In a model helicopter's rotor hub an 8 mm spindle floats in rubber O-rings, and a blade grip turns on it just outside the hub. Something must fill the gap between the last O-ring, which ends 20 mm from the rotor's centre, and the grip's first ball bearing, which starts at 22 mm. The bearing is 8 x 14 x 4 mm, with an inner ring 9.8 mm across at its face. The O-rings have a 2 mm cord and sit in a hub bore of 11.6 mm that ends at 21 mm. The spindle has to tilt at least 2 degrees in the hub before metal meets metal. Make 800 a year.

The gap sets the length at 2 mm, and the outside diameter is the real choice. At 9.8 mm the ring matches the bearing's inner ring, so it can't rub on the outer one, which turns with the grip. It still covers the inner half of the O-ring's cord and keeps the rubber in its bore.

The spacer stands half inside the hub, so its rim is what touches first when the spindle tilts. The gap is (11.6 - 9.8) / 2 = 0.9 mm, less 0.05 mm of play on the spindle. At 21 mm from the centre that allows 2.3 degrees. A ring of 10.2 mm would allow only about 1.8.

The bore is 8.1 mm, to slide on by hand. Brass is turned and parted off from bar quickly, and is softer than the hardened spindle. The outer corners have 0.1 mm chamfers; the bore's edges are drawn sharp, and are only deburred.

The part in FreeCAD (millimetres):

```python
"""Damper spacer. Its z axis is the spindle's, and z = 0 is the end at the O-ring, 20 mm from the rotor's centre."""

import FreeCAD as App
import Part
from FreeCAD import Vector

EDGE = 0.1  # lead-in chamfers

DAMPER_CORD = 2
DAMPER_SEAT = 14
DAMPER_RINGS = 3
GRIP_ROOT = 22
DAMPER_END = DAMPER_SEAT + DAMPER_RINGS * DAMPER_CORD
SPACER_L = GRIP_ROOT - DAMPER_END
SPACER_OUT, SPACER_IN = 9.8, 8.1  # diameters

outside = Part.makeCylinder(SPACER_OUT / 2, SPACER_L)
outside = outside.makeChamfer(EDGE, [e for e in outside.Edges if isinstance(e.Curve, Part.Circle)])
inside = Part.makeCylinder(SPACER_IN / 2, SPACER_L + 2, Vector(0, 0, -1))

piece = outside.cut(inside)

result = piece
Part.show(result)
```
